- One layer of a motor's rotor core. The core is 28 mm long, and a special end layer completes each pack.
- 27.5 million a year.
- Around it: magnets with a 29 mm bore, giving about 0.38 T at the gap. At least 0.5 mm must stay free all round.
- In its middle: a knurled shaft, 5.10 mm over the crests, pressed through the whole pack. It must carry 0.58 N m.
- Five coils, each round two teeth. Every slot takes 24 wires of 0.73 mm and a 0.25 mm film lining.
- The wire enters from outside, between insulator lips that cover 0.3 mm of each side of the slot's mouth.
- The flux alternates at 265 Hz at 15,900 rpm.
- The layers must hold together, in line, until the shaft is in.

Flux that alternates at 265 Hz calls for thin silicon steel, here M400-50A at 0.5 mm. A progressive die blanks it and stacks the pack.

The outside is 28 mm, which leaves the 0.5 mm gap. Each of the five teeth gathers 17.9 mm of gap at 0.38 T into 4.4 mm, or 1.55 T. At 3.5 mm it would be 1.9 T, deep in saturation, and a wider tooth would take room from the wire. Shoes 1.3 mm deep spread over the slots and leave a 2.4 mm mouth. Between the lips 1.8 mm remains, enough for a 0.73 mm wire. The slot's foot and shoulders are rounded to 1.1 and 1.5 mm, so the film can follow them.

The bore is 5.02 mm, so the knurl bites 0.08 mm. On each tooth a 2 mm peg is half sheared 0.2 mm out of the sheet. It is 0.02 mm wider than the recess it enters in the next layer, and so locks the two.

The part in CadQuery (millimetres):

```python
"""Lamination. Half-sheared pegs lock it into the lamination that was blanked before it."""

import math
import cadquery as cq

CAN_D = 42
CAN_T = 1.5
CAN_BORE = CAN_D - 2 * CAN_T
MAGNET_T = 5
TEETH = 5
TOOTH_ANGLE = 360 / TEETH
AIR_GAP = 0.5
CORE_D = CAN_BORE - 2 * MAGNET_T - 2 * AIR_GAP
CORE_BORE = 5.02
LAMINATION_T = 0.5
TOOTH_W = 4.4
SHOE_BORE = 25.4
SHOE_GAP = 2.4
SHOE_ROOT_R = 1.5
SLOT_FOOT_R = 1.1
CORNER_R = 0.3
INTERLOCK_PCD = 19
INTERLOCK_D = 2
INTERLOCK_H = 0.2
INTERLOCK_PRESS = 0.02  # the die's opening is this much wider than its punch


def winding_slot():
    """One slot of the core, centred on +x and open to the outside."""
    half, shoe = math.radians(TOOTH_ANGLE / 2), SHOE_BORE / 2
    apex = TOOTH_W / 2 / math.sin(half)
    far_x, far_y = apex + CORE_D * math.cos(half), CORE_D * math.sin(half)
    opening = (
        cq.Workplane("XY")
        .center(CORE_D / 2, 0)
        .rect(CORE_D - SHOE_BORE + 1, SHOE_GAP)
        .extrude(LAMINATION_T)
    )
    return (
        cq.Workplane("XY")
        .polyline([(apex, 0), (far_x, -far_y), (far_x, far_y)])
        .close()
        .extrude(LAMINATION_T)
        .intersect(cq.Workplane("XY").circle(shoe).extrude(LAMINATION_T))
        .edges("|Z").edges("<X").fillet(SLOT_FOOT_R)
        .edges("|Z").edges("<Y or >Y").fillet(SHOE_ROOT_R)
        .union(opening)
        .edges("|Z")
        .filter(lambda e: abs(abs(e.Center().y) - SHOE_GAP / 2) < 1e-5 and e.Center().x < shoe)
        .fillet(CORNER_R)
    )


def blanked_lamination():
    lamination = cq.Workplane("XY").circle(CORE_D / 2).circle(CORE_BORE / 2).extrude(LAMINATION_T)
    slot = winding_slot()
    for i in range(TEETH):
        lamination = lamination.cut(slot.rotate((0, 0, 0), (0, 0, 1), i * TOOTH_ANGLE))
    return lamination


def interlocks(diameter, height):
    return (
        cq.Workplane("XY")
        .polarArray(INTERLOCK_PCD / 2, TOOTH_ANGLE / 2, 360, TEETH)
        .circle(diameter / 2)
        .extrude(height)
    )


result = (
    blanked_lamination()
    .union(interlocks(INTERLOCK_D + INTERLOCK_PRESS, LAMINATION_T + INTERLOCK_H))
    .cut(interlocks(INTERLOCK_D, INTERLOCK_H))
)
```
